A fan filter unit is used in two ways: flush on a ceiling gasket, or on top of a tool's frame, where something at each corner must stop it sliding off sideways. One piece should serve both uses, changed over on site with a screwdriver.

It goes on the outside of the side wall, under two M3 screws that also hold the filter. They sit 7 mm above the wall's lower edge, 22 mm apart, the nearer one 9 mm from the wall's end.

- Tool use: reach at least 10 mm below the edge, and carry a quarter of 23 kg when the unit is set down on a floor.
- Ceiling use: nothing below the edge.
- Do not pass the wall's end. Screw heads included, stay within 10 mm of the wall.

Hands will touch it. We need 12,000 a year.

Turning the piece end for end can change its reach if the holes sit off centre. The screws are 7 mm above the edge, so one end lies 7 mm from the holes and finishes flush. The other lies 21 mm from them and stands 14 mm below.

The same screws hold the filter on its gasket, so taking them out frees that corner of it. Turn the tabs one corner at a time, with the unit standing on blocks over 14 mm high under the filter's frame, and press the housing down until frame and wall are flush before the screws go back.

That makes a flat plate, 28 x 40 mm, with two 3.4 mm holes 22 mm apart. The 40 mm width puts 9 mm beyond each hole, so it ends level with the wall.

Zinc-coated steel of 0.76 mm is enough. A quarter of 23 kg is 56 N on a 36 mm edge, about 2 MPa. The thin plate also keeps the unit narrow: with a 2.4 mm screw head it stands 3.2 mm proud.

It is laser-cut with 2 mm chamfered corners and tumbled, because people handle it.

The part in build123d (millimetres):

```python
"""Corner tab.

The origin is midway between the holes, on the outer face: x points down as fitted for tool use, y along the wall, z toward the wall.
DEPTH, TAB_TOP and TAB_END are measured down from the unit's top face; DEPTH is the wall's lower edge.
"""

from build123d import *

DEPTH = 170
T = 0.76
EDGE = 9  # hole centres from the plate's sides
M3_HOLE = 3.4
TAB_L, TAB_TOP, TAB_END, TAB_CHAMFER = 40, 156, 184, 2
TAB_SCREW = (TAB_TOP + DEPTH) / 2
TAB_PITCH = TAB_L - 2 * EDGE
LOW = (Align.CENTER, Align.CENTER, Align.MIN)

with BuildPart() as tab:
    with Locations(((TAB_TOP + TAB_END) / 2 - TAB_SCREW, 0)):
        Box(TAB_END - TAB_TOP, TAB_L, T, align=LOW)
    chamfer(tab.edges().filter_by(Axis.Z), TAB_CHAMFER)
    with GridLocations(0, TAB_PITCH, 1, 2):
        Hole(M3_HOLE / 2)

result = tab.part
```
